Behind the bumper of a floor robot, an infrared LED, a phototransistor and a remote-control receiver look forward. Their opening needs a window that passes infrared, hides the electronics and survives knocks against furniture.

The bumper is a 2.4 mm wall, curved to an outer radius of 159.6 mm at the opening's mid-height. It leans inward by 0.6 mm over 44 mm of height. The opening has round ends. Measured along the curve, it is 81 x 16 mm on the outer face and narrows at 45 degrees to 75.2 x 11.2 mm on the inner face. The window goes in from behind and must not stand proud of the outer face.

Behind the wall there are 2.7 mm of room before the sensors, with the bumper pushed in. Around the opening the inner face is free for 5 mm. Indoor use, wet dust, 60,000 a year.

The pane has to follow a curved, slightly leaning wall and find its own place in the opening. A flat sheet would do neither, so I mould it in red polycarbonate, which passes infrared and takes knocks.

A flange of 81 x 17 mm, bent to the wall's inner face, overlaps the opening by 2.9 mm all round. That is the glue face, and a push from the front loads the glue over this whole border. The flange is 1.16 mm thick, so it stays well inside the 2.7 mm of room.

A raised land of 74.7 x 10.7 mm reaches 0.4 mm into the opening with 0.25 mm of play at its edge. It centres the pane while the glue sets. The land lies 2 mm behind the outer face, so furniture rubs the bumper and not the optical surface. In the middle the pane is 1.6 mm thick. The mould parts along the curve of the flange.

CAD program (OpenSCAD, mm):

```openscad
// Front window, drawn in its place on the robot: the bumper curves about the z axis, z = 0 is the floor and the nose points to -y.

$fn = 96;

SIDES = [1, -1];  // left, right
SEAM = 26;
DECK_UNDER = 69.6;
GLUE = 0.04;
BUMPER_R = 160;
BUMPER_WALL = 2.4;
BUMPER_LEAN = 0.6;  // from the seam up to the shoulder
WINDOW_Z = 53.5;
WINDOW_H = 16;
FRONT_WINDOW_L = 81;

function bumper_r(z) = BUMPER_R - BUMPER_LEAN * (z - SEAM) / (DECK_UNDER - SEAM);

// Lays the children's z axis outward, so many degrees from the nose.
module facing(angle, z = 0) {
    translate([0, 0, z]) rotate([90, 0, angle]) children();
}

// A straight-sided slot through the bumper, its round ends pointing at the z axis.
module window(length, inset, r0, r1) {
    h = WINDOW_H / 2 - inset;
    half = (length - WINDOW_H) / 2 / bumper_r(WINDOW_Z) * 180 / PI;
    hull()
        for (s = SIDES)
            facing(s * half, WINDOW_Z)
                translate([0, 0, r0]) cylinder(h = r1 - r0, r = h);
}

module bumper_drum(inset) {
    cylinder(h = 2 * WINDOW_Z, r1 = bumper_r(0) - inset, r2 = bumper_r(2 * WINDOW_Z) - inset, $fn = 720);
}

// The part of a window slot that lies between two depths below the bumper's face.
module layer(length, inset, outer, inner) {
    difference() {
        intersection() {
            window(length, inset, BUMPER_R - 6, BUMPER_R + 6);
            bumper_drum(outer);
        }
        bumper_drum(inner);
    }
}

module pane(length) {
    union() {
        layer(length, -0.5, BUMPER_WALL + GLUE, BUMPER_WALL + 1.2);
        layer(length, BUMPER_WALL + 0.25, BUMPER_WALL - 0.4, BUMPER_WALL + 0.2);
    }
}

pane(FRONT_WINDOW_L);
```
